- Four battery packs stand in a sheet-metal box, above their switchgear. This part supports them along one long wall.
- Datum: the wall's inner face, the box's underside, and the middle of its 382 mm inside length.
- Packs are 91 mm long at 96 mm pitch. Their sides are 3 mm from the wall and their undersides at 58 mm, on 2 mm rubber pads.
- Dividers 2 mm thick drop in from above at 0 and ±96 mm. Their edges come to 8 mm from the wall up to a height of 61.5 mm, and to 2 mm from it above that.
- Connectors under the packs reach to 17 mm from the wall.
- Load in a hard landing: 90 N a pack on this side, with the lid's squeeze.
- The box is 5052 aluminium, painted after assembly. Eight a year.

The ledge must hold the packs' edges and still let the connectors pass. An angle bent from 1.5 mm sheet has a 16 mm shelf, 1 mm short of the connectors, and a 16 mm upright for spot welds to the wall. The upright's 1.5 mm fits between wall and dividers.

I use 5052-H32, as in the box: it bends without cracking and welds to its own kind. The flat blank is laser cut and bent once.

Each pack's 90 N acts over an 80 mm pad, about 10 mm from the wall. That is 11 N mm per mm of ledge, or about 30 MPa in the sheet.

Three slots, 2.5 mm wide and 9 mm deep, open at the shelf's free edge. They guide the dividers and keep them upright. The angle is 379 mm long, which leaves 1.5 mm at each end of the box.

CAD program (FreeCAD, mm):

```python
"""Pack cradle. A ledge along a side wall, which lies at y = 0; the packs stand on two of them.

z = 0 is the ledge's underside, 54.5 mm above the box's underside."""

import math

import FreeCAD as App
import Part
from FreeCAD import Vector

PACK_PITCH = 96
PACK_X = [(k - 1.5) * PACK_PITCH for k in range(4)]
PARTITION_X = [x + PACK_PITCH / 2 for x in PACK_X[:-1]]
BOX_T = 1.5
BOX_INSIDE = 382
CRADLE_LEG = 16
CRADLE_SLOT = 9
PARTITION_T = 2
PARTITION_PLAY = 0.5


def folded(x, leg, thickness, radius):
    """Section of a bent strip at x, from its leg length, thickness and inside radius."""
    outer = radius + thickness
    c = math.sqrt(0.5)

    def point(y, z):
        return Vector(x, y, z)

    edges = [
        Part.LineSegment(point(-leg, 0), point(-outer, 0)),
        Part.Arc(point(-outer, 0), point(-outer + outer * c, outer - outer * c), point(0, outer)),
        Part.LineSegment(point(0, outer), point(0, leg)),
        Part.LineSegment(point(0, leg), point(-thickness, leg)),
        Part.LineSegment(point(-thickness, leg), point(-thickness, outer)),
        Part.Arc(point(-thickness, outer), point(-outer + radius * c, outer - radius * c), point(-outer, thickness)),
        Part.LineSegment(point(-outer, thickness), point(-leg, thickness)),
        Part.LineSegment(point(-leg, thickness), point(-leg, 0)),
    ]
    return Part.Face(Part.Wire([e.toShape() for e in edges]))


def slot(x, width, depth, height):
    """Round-ended slot into the ledge's free edge."""
    r = width / 2
    y0 = -CRADLE_LEG - depth
    y1 = -CRADLE_LEG + depth - r
    edges = [
        Part.LineSegment(Vector(x - r, y0, 0), Vector(x + r, y0, 0)),
        Part.LineSegment(Vector(x + r, y0, 0), Vector(x + r, y1, 0)),
        Part.Arc(Vector(x + r, y1, 0), Vector(x, y1 + r, 0), Vector(x - r, y1, 0)),
        Part.LineSegment(Vector(x - r, y1, 0), Vector(x - r, y0, 0)),
    ]
    return Part.Face(Part.Wire([e.toShape() for e in edges])).extrude(Vector(0, 0, height))


t = BOX_T
half_length = BOX_INSIDE / 2 - t
cradle = folded(-half_length, CRADLE_LEG, t, t).extrude(Vector(2 * half_length, 0, 0))
cradle = cradle.cut([slot(x, PARTITION_T + PARTITION_PLAY, CRADLE_SLOT, t) for x in PARTITION_X])

result = cradle
Part.show(result)
```
